A seat-heater key sits in the middle of a knob, far in front of its switch. This part joins the two, brings lamp light to the key's symbol, and backs three light pipes. z is from the flange face, positive to the front.

- Key: underside at z 17.2. Two legs 1.3 mm thick, 9.26 mm wide and 16.86 mm over both, reach 12.6 mm back. Each has a window 1.3 × 1.9 mm, its rear edge 11.2 mm behind the underside.
- Guide: fixed bore, 19.45 × 11.85 mm at its rear end, z -20, narrowing forward by 0.5° a side. Its rear edge has a 0.5 mm chamfer. Round it is a free space of radius 14.6.
- Switch: rubber dome on the axis, 7 mm across, free top at z -21.2, to be pressed 0.3 mm at rest; peak 3.3 N. Lamps at x ±7.2.
- Pipes at radius 12.1, at 0 and ±35.5° from the y axis, are 2.4 mm thick at z -20 and taper from there, at 45° a side, to 1.7 mm tips that must pass through to z -22.4. A fingertip can push each with 15 N.

Travel is 1.7 mm. 600,000 a year.

A long white tube does most of this work. I mould it in light-tight acetal, which slides well in the guide and reflects the lamps' light.

It measures 18.6 × 11 mm at the top and is 38.7 mm long, tapered like the guide, with 0.2 mm of play. Walls of 0.9 mm at the top leave a well in which the key's legs wedge. Two barbs hold them, on catches that slope by 0.25 mm and draw the key home.

Further down, a stem with a 1.5 mm floor presses the dome. On each side of it a passage about 4 mm wide stays open to a lamp.

The foot is wider than the guide and stops the slider at z -20. It extends to a radius of 13.9 mm as a ledge. Funnels there let the pipes' tips through but catch their cones, so a push on a window cannot drive a tip onto its LED. There are six funnels, three on each side, so the slider fits either way round. A 0.5 mm radius strengthens the ledge's root.

The part in FreeCAD (millimetres):

```python
"""Seat slider."""

import FreeCAD as App
import Part
from FreeCAD import Vector
from math import radians, sin, cos, tan

FINE = 0.5  # degrees: on ribs and guides
PLAY = 0.2
CAP_T = 1.8
SEAT_WELL = (18.6, 11)
WELL_T = 0.9
STEM = 7.8
GUIDE_T = 1
GUIDE_END = -20
FOOT = -21.5
CATCH = 11
BARB = 0.5
BARB_W = 1.1
DROP = 0.25
KNOB_H = 19
SEAT_WINDOW_R = (10.9, 13.3)
SEAT_WINDOW_TURN = 35.5
SEAT_TIP_R = 0.85
SEAT_LEDGE_R = 13.9
LEDGE_ROOT = 0.5
FUNNEL = 0.5


def lean(height, angle=FINE):
    return height * tan(radians(angle))


def polar(radius, angle, x=0):
    """A point at an angle from twelve o'clock, about a centre on the x axis."""
    return x + radius * sin(radians(angle)), radius * cos(radians(angle))


SEAT_UNDER = KNOB_H - CAP_T
SEAT_LEGS = (SEAT_WELL[0] - 2 * WELL_T, SEAT_WELL[1] - 2 * WELL_T)
SEAT_TURNS, SEAT_PIPE_R = (-SEAT_WINDOW_TURN, 0, SEAT_WINDOW_TURN), sum(SEAT_WINDOW_R) / 2


def tapered(size_x, size_y, z, height, x=0):
    """A block centred on (x, 0) that narrows from its full size at z, upward (downward, if height is negative)."""
    inset = lean(abs(height))
    (z1, x1, y1), (z2, x2, y2) = sorted([
        (z, size_x / 2, size_y / 2),
        (z + height, size_x / 2 - inset, size_y / 2 - inset),
    ])
    # A wedge narrows along y, so it is stood up
    block = Part.makeWedge(-x1, z1, -y1, -y2, -x2, x1, z2, y1, y2, x2)
    return block.rotated(Vector(0, 0, 0), Vector(1, 0, 0), 90).translated(Vector(x, 0, 0))


def barbs(catch, wall, width, reach=BARB, ramp=1.5, drop=DROP):
    """Two barbs facing each other across x: a catch that drops toward the wall, and a ramp above it (below, if negative)."""
    points = [
        Vector(x, -width / 2, z)
        for x, z in [
            (wall + 0.2, catch - drop * (1 + 0.2 / reach)),
            (wall - reach, catch),
            (wall - reach, catch + ramp / 5),
            (wall + 0.2, catch + ramp),
        ]
    ]
    barb = Part.Face(Part.makePolygon(points + points[:1])).extrude(Vector(0, width, 0))
    return [barb, barb.mirror(Vector(0, 0, 0), Vector(1, 0, 0))]


def guide_end(well, top, wall=0):
    """The size of a guide's bore, or of its wall, at its rear end."""
    return [side + PLAY + 2 * (lean(top - GUIDE_END) + wall) for side in well]


width, depth = guide_end(SEAT_WELL, SEAT_UNDER, GUIDE_T - 0.1)
hole = SEAT_TIP_R + PLAY / 2
catch, wall = SEAT_UNDER - CATCH, WELL_T + lean(CATCH)

# The foot, with a ledge on either side
foot_t = GUIDE_END - FOOT
foot = Part.makeCylinder(SEAT_LEDGE_R, foot_t, Vector(0, 0, FOOT)).common(
    Part.makeBox(width, 2 * SEAT_LEDGE_R + 2, foot_t, Vector(-width / 2, -SEAT_LEDGE_R - 1, FOOT))
)

# The well's outside, widest at the foot
height = SEAT_UNDER - GUIDE_END
well_x, well_y = [side + 2 * lean(height) for side in SEAT_WELL]
part = foot.fuse(tapered(well_x, well_y, GUIDE_END, height)).removeSplitter()
around = App.BoundBox(
    -well_x / 2 - 0.2, -well_y / 2 - 0.2, GUIDE_END - 0.1,
    well_x / 2 + 0.2, well_y / 2 + 0.2, GUIDE_END + 0.1,
)
part = part.makeFillet(LEDGE_ROOT, [e for e in part.Edges if around.isInside(e.BoundBox)])

# One room under the cap
part = part.cut(tapered(*SEAT_LEGS, SEAT_UNDER, -CATCH))

# The hollow stem, whose floor presses the dome
room_x, room_y = [side - 2 * wall for side in SEAT_WELL]
part = part.cut(tapered(STEM - 2 * wall, room_y, catch, GUIDE_END - catch))

# The lamps shine up beside the stem
spread = lean(catch - FOOT)
inner, outer = (STEM + 0.6) / 2, room_x / 2
for x in (-(inner + outer) / 2, (inner + outer) / 2):
    part = part.cut(
        tapered(outer - inner + 2 * spread, room_y + 2 * spread, FOOT, catch - FOOT, x)
    )

part = part.multiFuse(barbs(catch, SEAT_LEGS[0] / 2 - lean(CATCH), BARB_W))

for a in SEAT_TURNS:
    for turn in (0, 180):
        x, y = polar(SEAT_PIPE_R, a + turn)
        part = part.cut(Part.makeCylinder(hole, foot_t, Vector(x, y, FOOT)))
        part = part.cut(
            Part.makeCone(hole, hole + FUNNEL, FUNNEL, Vector(x, y, GUIDE_END - FUNNEL))
        )

result = part.removeSplitter()
Part.show(result)
```
